An open vessel holds the bath of a bench chiller: at least 3 l of water or glycol from −20 to 100 °C, at atmospheric pressure, with the overflow lip 11 mm below the rim's top face. Measured from the vessel's middle and that face, the immersed pump, coil and float reach 107 mm to each side, 78 mm back and 70 mm forward, and the heater 111 mm down; three 12 mm tubes at (84, 65), (45, 55) and (10, 65) and two 8 mm coil tails at (11, 33) and (95, 33) pass liquid-tight through the floor. The rim hangs between two sponge gaskets, 266 × 208 mm outside and 238 × 180 mm inside, pierced by ten 7 mm spacers at (±126, ±45), (0, ±97) and (±75, ±97); 1,500 vessels are needed a year.

Five tubes have to be sealed into the floor, so I want no other joint below the liquid. The vessel is therefore deep drawn from one 1 mm sheet of 304, which resists glycol and can be welded to the tubes.

Inside it measures 228 × 170 mm, which leaves 7 mm beside pump and coil, and its 118 mm depth leaves nearly 7 mm under the heater. Up to the overflow lip it holds 382 cm² × 10.7 cm = 4.1 l, so the immersed parts may displace 1.1 l.

The corners have 25 mm radii and the floor's edge 8 mm inside, so that the sheet can flow without tearing. The depth is still almost five times the corner radius: a hard draw that needs proving.

The floor holes are 0.2 mm larger than their tubes, a close fit for TIG welding. The rim's 7.6 mm holes clear the spacers by 0.3 mm all round, so the tank hangs in sponge and does not rest on metal.

The part in FreeCAD (millimetres):

```python
"""Tank."""

import FreeCAD as App
import Part
from FreeCAD import Vector

SKIN = 1
GLASS_U = -84
TANK = (228, 170)
TANK_R = 25
TANK_FLOOR = 205
PUNCH_R = 8
DIE_R = 4
RIM = 19
LID_Z = 325
SQUEEZED = 2
SPACER_HOLE = 7.6
RIM_Z = LID_Z - SQUEEZED
LID_SCREWS = [(x, y) for x in (-126, 126) for y in (-45, 45)] + [(x, y) for x in (-75, 0, 75) for y in (-97, 97)]
PIPE_D = 12
SLIP = 0.2
STUBS = [(-GLASS_U, 65), (45, 55), (10, 65)]
COIL = (53, -17)
COIL_R = 50
COIL_LEG = 42
COIL_TAILS = [(COIL[0] + s * COIL_LEG, COIL[1] + COIL_R) for s in (-1, 1)]  # through the floor, so that the lid lifts off the charged circuit
EVAPORATOR = (8, 1)


def block(size, z0, z1):
    return Part.makeBox(size[0], size[1], z1 - z0, Vector(-size[0] / 2, -size[1] / 2, z0))


def holes(d, places, z=0, reach=3):
    return [Part.makeCylinder(d / 2, 2 * reach, Vector(x, y, z - reach)) for x, y in places]


def tank_outline(grow, z0, z1):
    body = block((TANK[0] + 2 * grow, TANK[1] + 2 * grow), z0, z1)
    corners = [e for e in body.Edges if abs(e.CenterOfMass.z - (z0 + z1) / 2) < 1e-6]
    return body.makeFillet(TANK_R + grow, corners)


def tank_form(grow):
    """The room inside the drawn tank (grow = 0) or inside its outer skin (grow = SKIN), with 20 mm over the rim."""
    floor = TANK_FLOOR - RIM_Z - grow
    form = tank_outline(grow, floor, -grow)
    form = form.makeFillet(PUNCH_R + grow, [e for e in form.Edges if abs(e.CenterOfMass.z - floor) < 1e-6])
    form = form.fuse(block((TANK[0] + 120, TANK[1] + 120), -grow, 20)).removeSplitter()
    mouth = [
        e for e in form.Edges
        if abs(e.CenterOfMass.z + grow) < 1e-6
        and abs(e.CenterOfMass.x) < TANK[0] / 2 + grow + 1
        and abs(e.CenterOfMass.y) < TANK[1] / 2 + grow + 1
    ]
    return form.makeFillet(DIE_R + SKIN - grow, mouth)


tank = tank_outline(RIM, -RIM_Z, 0)
tank = tank.common(tank_form(SKIN))
tank = tank.cut(tank_form(0))
tank = tank.cut(
    holes(SPACER_HOLE, LID_SCREWS)
    + holes(PIPE_D + SLIP, STUBS, TANK_FLOOR - RIM_Z)
    + holes(EVAPORATOR[0] + SLIP, COIL_TAILS, TANK_FLOOR - RIM_Z)
)

result = tank.removeSplitter()
Part.show(result)
```
